The side covers stand well off the frame to leave room for chain, bearings and drives. Something has to hold them there at twelve points per machine, so 720 a year.

Measured from the outer face of the frame's 5 mm steel side plate, the cover's inner face is at 168.5 mm. An M8 × 16 button-head screw comes through 1.5 to 2 mm of sheet from outside, and the covers come off for service. Chain and cables run close by, so keep it slim, under 40 mm across. Allow for a cow or a fitter leaning on one point with 500 N, downward at the outer end. The room behind the cover is damp but not washed directly.

A plain round post is enough: S235 bar, sawn to 168.5 mm and welded to the side plate, then painted with the frame. I choose 25 mm diameter. The 500 N at the outer end make 84 N m at the root, which is 55 MPa there, and the cover won't feel springy.

The outer end has an M8 thread 20 mm deep in a hole drilled 26 mm deep. The screw enters at most 14.5 mm, so it clamps the sheet before it runs out of thread, and the tap has room for chips. The sawn face is the cover's seat, so no separate foot or washer is needed. At 720 a year a drilling jig pays, because every post is the same.

CAD program (CadQuery, mm):

```python
"""Cover standoff."""

import cadquery as cq

PITCH = {3: 0.5, 4: 0.7, 5: 0.8, 6: 1, 8: 1.25, 10: 1.5, 12: 1.75, 14: 2, 16: 2, 20: 2.5, 24: 3}
HALF_WIDTH = 800
SKIN = 1.5
CHAMBER, PLATE = 625, 5  # half the width between the frame's side plates, side plate thickness
SIDE = CHAMBER + PLATE
STANDOFF_D = 25
END_TAP = (8, 20, 26)


def blind_thread(body, d, thread, drilled):
    return (
        body
        .faces(">Z").workplane().hole(d, thread)
        .faces(">Z").workplane().hole(round(d - PITCH[d], 1), drilled)
    )


length = HALF_WIDTH - SKIN - SIDE
standoff = cq.Workplane("XY").circle(STANDOFF_D / 2).extrude(length)
standoff = blind_thread(standoff, *END_TAP)

result = standoff
```
